At the tail of a racing quadcopter, one bracket has to hold the video antenna's socket and the receiver's two aerials.

Datum: the base plate's top, midway between the two tail posts. The posts stand at ±9.5 mm across, are hexagons 5.8 mm over the corners, and carry a deck 18 mm up. The bracket goes on from above before the deck and must not hold it off.

The SMA socket points aft, 11.5 mm up on the centreline. It has an 8 mm hexagon, a 6.35 mm thread 11.4 mm long, a 0.5 mm washer and a 1.6 mm nut. The antenna needs 5.6 mm of free thread. A cable tie 7 mm behind the posts pulls the socket up toward the deck. In flight the antenna adds 0.6 N, about 50 mm behind the posts.

The aerials, 1 mm thick, arrive from ahead and below. They run in 3 mm tubes, at least 50° apart, under propellers that turn 16 mm up. Make 300 a year.

Two round sleeves with 6 mm bores slide over the posts at any angle of their hexagons. They are 17.8 mm long, so the deck rests on the posts and not on plastic. A block joins them.

The socket's hexagon sits in an 8.2 mm pocket, which stops it turning while the antenna is screwed on. The wall behind it is only 1 mm: 11.4 - 1 - 0.5 - 1.6 leaves 8.3 mm of free thread. The cable tie covers 2.5 mm of that and stands 0.15 mm clear of the nut, which leaves 5.65 mm. The antenna needs 5.6 mm; with a 2 mm wall it would get 4.65 mm and stop about 1 mm short of screwing home. As 0.05 mm is little to spare, the tie is pushed up against the nut while it is drawn tight, which makes it 0.2 mm. The thin wall is strong enough in flight: 0.6 N acting 43 mm behind the tie puts 0.6 x 43 / 4 = 6.5 N on it, 4 mm ahead of the tie, or about 1 MPa at the edge of its hole.

From each sleeve a 7 mm tube holder points aft, 28.5° outward and slightly down, so the tubes spread by 57° and stay below the propellers. Each holder is slit, and a cable tie draws it shut on the tube; a small bead keeps the tie on. A 2 mm hole from inboard and below leads the aerial in.

These crossing bores suit filament printing. It is made in PETG, standing on the face that meets the deck, with supports only under the tube holders.

The model, in CadQuery:

```python
"""Antenna mount, in the craft's coordinates: x forward, y left, z up. The brief's datum lies at (-69.5, 0, 8)."""

import math
import cadquery as cq

BASE_Z, BASE_T = 4, 4  # the base plate: height of its underside, and thickness
DECK_CLEAR = 18
BASE_TOP = BASE_Z + BASE_T
DECK_Z = BASE_TOP + DECK_CLEAR
SIDES = (-1, 1)
TAIL_POST = (-69.5, 9.5)
TIE_HEAD = (4.5, 4.2, 3.8)
LEAD_IN = 0.3
MOUNT_Z, MOUNT_X, MOUNT_BACK = 13.5, -63, -73  # the block between the sleeves
SLEEVE_D, SLEEVE_BORE, PRINT_PLAY = 8.5, 6, 0.2  # round, so that they pass the standoffs' hexagons at any angle
SMA_Z = 19.5
SMA_HOLE = 6.5
SMA_AF = 8
SMA_WALL = 1  # thin, so that the antenna gets its 5.6 of thread behind the cable tie
SMA_X = MOUNT_BACK + SMA_WALL  # the jack's shoulder
TUBE_Z, TUBE_SPLAY, TUBE_DROOP = 16.5, 28.5, 2.3
TUBE_D = 3
TUBE_START = 8
SOCKET_D, SOCKET_END, SOCKET_TIE, SOCKET_BEAD = 7, 16.5, 10.8, (7.8, 0.8)
SLIT_W, SLIT_START, SOCKET_BORE = 0.8, 6, TUBE_D - 0.08
AERIAL_ENTRY, AERIAL_ANGLE, AERIAL_DIP, AERIAL_HOLE = 7, 50, 35, 2


def both_sides(point):
    return [(point[0], side * point[1]) for side in SIDES]


def tube_plane(side):
    """On a tail standoff's axis, z along the antenna tube and x level."""
    splay, droop = math.radians(TUBE_SPLAY), math.radians(TUBE_DROOP)
    along = (-math.cos(splay) * math.cos(droop), side * math.sin(splay) * math.cos(droop), -math.sin(droop))
    return cq.Plane(
        origin=(TAIL_POST[0], side * TAIL_POST[1], TUBE_Z),
        xDir=(-side * math.sin(splay), -math.cos(splay), 0),
        normal=along,
    )


def aerial_entry(side):
    """Where an aerial comes into its socket, from inboard and below; z points out of the hole."""
    tube, angle, dip = tube_plane(side), math.radians(AERIAL_ANGLE), math.radians(AERIAL_DIP)
    across = tube.xDir * (side * math.cos(dip)) - cq.Vector(0, 0, math.sin(dip))
    return cq.Plane(
        origin=tube.toWorldCoords((0, 0, AERIAL_ENTRY)),
        normal=across * math.sin(angle) - tube.zDir * math.cos(angle),
    )


post_x, post_y = TAIL_POST
foot_z = BASE_TOP + PRINT_PLAY
feet = cq.Workplane("XY", origin=(0, 0, foot_z)).pushPoints(both_sides(TAIL_POST))

mount = (
    cq.Workplane("XY", origin=(post_x, 0, MOUNT_Z))
    .box(MOUNT_X - post_x, 2 * post_y + SLEEVE_D, DECK_Z - MOUNT_Z, centered=(False, True, False))
    .edges("|Z and >X")
    .chamfer(1.2)
)
mount = mount.union(
    cq.Workplane("XY", origin=(MOUNT_BACK, 0, MOUNT_Z))
    .box(MOUNT_X - MOUNT_BACK, 2 * post_y, DECK_Z - MOUNT_Z, centered=(False, True, False))
)
mount = mount.union(feet.circle(SLEEVE_D / 2).extrude(DECK_CLEAR - PRINT_PLAY))

for side in SIDES:
    tube = tube_plane(side)
    axis = cq.Workplane(tube)
    socket = axis.circle(SOCKET_D / 2).extrude(SOCKET_END)
    bead = (
        axis.workplane(offset=SOCKET_TIE + TIE_HEAD[0] / 2)
        .circle(SOCKET_BEAD[0] / 2)
        .extrude(SOCKET_BEAD[1])  # keeps the tie on
    )
    bore = axis.workplane(offset=TUBE_START).circle(SOCKET_BORE / 2).extrude(SOCKET_END)
    aerial_bore = (
        axis.workplane(offset=SLIT_START).circle(AERIAL_HOLE / 2 + 0.1).extrude(TUBE_START - SLIT_START)
    )
    lead_in = cq.Solid.makeCone(
        SOCKET_BORE / 2,
        SOCKET_BORE / 2 + LEAD_IN,
        LEAD_IN,
        tube.toWorldCoords((0, 0, SOCKET_END - LEAD_IN)),
        tube.zDir,
    )
    slit = axis.workplane(offset=SLIT_START).rect(SLIT_W, 2 * SOCKET_D).extrude(SOCKET_END)
    entry = cq.Workplane(aerial_entry(side)).circle(AERIAL_HOLE / 2).extrude(SLEEVE_D)
    mount = mount.union(socket).union(bead)
    mount = mount.cut(bore).cut(aerial_bore).cut(lead_in).cut(slit).cut(entry)

mount = mount.cut(feet.circle(SLEEVE_BORE / 2).extrude(DECK_CLEAR))
for x, y in both_sides(TAIL_POST):
    mount = mount.cut(
        cq.Solid.makeCone(SLEEVE_BORE / 2 + LEAD_IN, SLEEVE_BORE / 2, LEAD_IN, cq.Vector(x, y, foot_z))
    )

jack = cq.Workplane("YZ", origin=(SMA_X, 0, SMA_Z))
mount = mount.cut(
    jack.polygon(6, (SMA_AF + PRINT_PLAY) / math.cos(math.pi / 6))  # keeps the jack from turning
    .extrude(MOUNT_X - SMA_X)
)
mount = mount.cut(jack.circle(SMA_HOLE / 2).extrude(MOUNT_X - SMA_X, both=True))

result = mount
```
